- Needed: 600 a year, one for each robot base.
- Purpose: a smooth upright wall against which a moving cable hose leans, so that it can't rub on the iron neck or catch on the stop's shelf.
- Datum: floor at z = 0, base axis, rear at 180°.
- It stands on a plastic floor at z = 126. Screw heads on that floor reach out to 279.5 mm radius.
- At the rear, from 113° to 237°, an iron shelf of 280 mm outside radius spans z = 340 to 400. It can be tapped.
- Two retaining screws, M6, pass through this part into the shelf at 137.5° and 222.5°, z = 351.
- Cables cross below z = 330, within 60° of the rear.
- An oil plug at the front, z = 412, must be reached.
- Above, a plate turns at z = 459, with clamps that reach in to 288 mm radius.

Polypropylene lets the hose slide, and a 4 mm sheet can be laser-cut flat and rolled hot into a ring. Its inside radius is 280 mm, so it wraps the shelf. Its outside, at 284 mm, stays 4 mm clear of the passing clamps.

It rises from z = 126 to 446, which leaves 13 mm under the plate. Within 62° of the rear everything below z = 334 is cut away for the cables; the strip that remains still covers the shelf's edge. A 50 × 80 mm window at the front gives access to the oil plug.

The ends meet at the rear with a 2 mm gap. One screw 4° to each side fixes them to the shelf, and the two retaining screws hold the ring further round. All four holes are countersunk 3.4 mm deep, so that no head catches the hose.

CAD program (CadQuery, mm):

```python
"""Glide liner."""

from math import asin, cos, degrees, radians, sin
import cadquery as cq


def polar(r, angle):
    return (r * cos(radians(angle)), r * sin(radians(angle)))


RANGE = {"A1": [-185, 185], "A2": [-45, 125], "A3": [-210, 68], "A4": [-350, 350], "A5": [-120, 120], "A6": [-350, 350]}
CLEAR = {3: 3.4, 4: 4.5, 5: 5.5, 6: 6.6, 8: 9, 10: 11, 12: 13.5, 16: 17.5, 20: 22}  # ISO 273 medium
COUNTERSINK = 2.24  # ISO 10642, in diameters
DRUM_D = 730
DECK_Z = 122
DRAIN_Z = 412
TRACK_R = 220
TRACK_DEPTH = 45
TRACK_Z = 400
SHELF_R = 280
SLIDER_HALF_ANGLE = 16
SLIDER_NOSE_D = 36
DOG_D = 44
TRACK_BUFFER = (50, 80, 46)
TRACK_BUFFER_RECESS = 1.2
SLIDER_TRAVEL = round(RANGE["A1"][1] + 1 - 180 + 2 * degrees(asin((DOG_D + SLIDER_NOSE_D) / (4 * TRACK_R))))
TRACK_HALF_ANGLE = SLIDER_TRAVEL + SLIDER_HALF_ANGLE + degrees(asin(TRACK_BUFFER[1] / 2 / TRACK_R))  # from the rear to each retaining screw
TRACK_END_Z = TRACK_Z - TRACK_DEPTH - TRACK_BUFFER_RECESS
GLIDE = 4
LINER_FROM, LINER_TO, LINER_SEAM_ANGLE, LINER_NOTCH_ANGLE, LINER_NOTCH_Z = DECK_Z + GLIDE, 446, 0.2, 62, 334
LINER_WINDOW, LINER_WINDOW_R, LINER_WINDOW_Z = (50, 80), 12, DRAIN_Z - 26  # before the drain plug
LINER_SCREW_ANGLES, LINER_SCREW_Z = [s * (180 - a) for a in (4, TRACK_HALF_ANGLE) for s in (1, -1)], TRACK_END_Z - 3


def wedge(start, end):
    return [(0, 0), *(polar(2 * DRUM_D, a) for a in (start, (start + end) / 2, end))]


liner = (
    cq.Workplane("XY", origin=(0, 0, LINER_FROM))
    .circle(SHELF_R + GLIDE)
    .circle(SHELF_R)
    .extrude(LINER_TO - LINER_FROM)
)

for half, top in ((LINER_SEAM_ANGLE, LINER_TO), (LINER_NOTCH_ANGLE, LINER_NOTCH_Z)):
    liner = liner.cut(
        cq.Workplane("XY", origin=(0, 0, LINER_FROM))
        .polyline(wedge(180 - half, 180 + half))
        .close()
        .extrude(top - LINER_FROM)
    )

window = (
    cq.Workplane("YZ", origin=(0, 0, LINER_WINDOW_Z))
    .rect(*LINER_WINDOW)
    .extrude(DRUM_D)
    .edges("|X")
    .fillet(LINER_WINDOW_R)
)
liner = liner.cut(window)

for angle in LINER_SCREW_ANGLES:
    seat = cq.Plane(
        origin=(*polar(SHELF_R + GLIDE, angle), LINER_SCREW_Z),
        xDir=(0, 0, 1),
        normal=(*polar(1, angle), 0),
    )
    liner = (
        liner.copyWorkplane(cq.Workplane(seat))
        .pushPoints([(0, 0)])
        .cskHole(CLEAR[6], COUNTERSINK * 6, 90, depth=10)
    )

result = liner
```
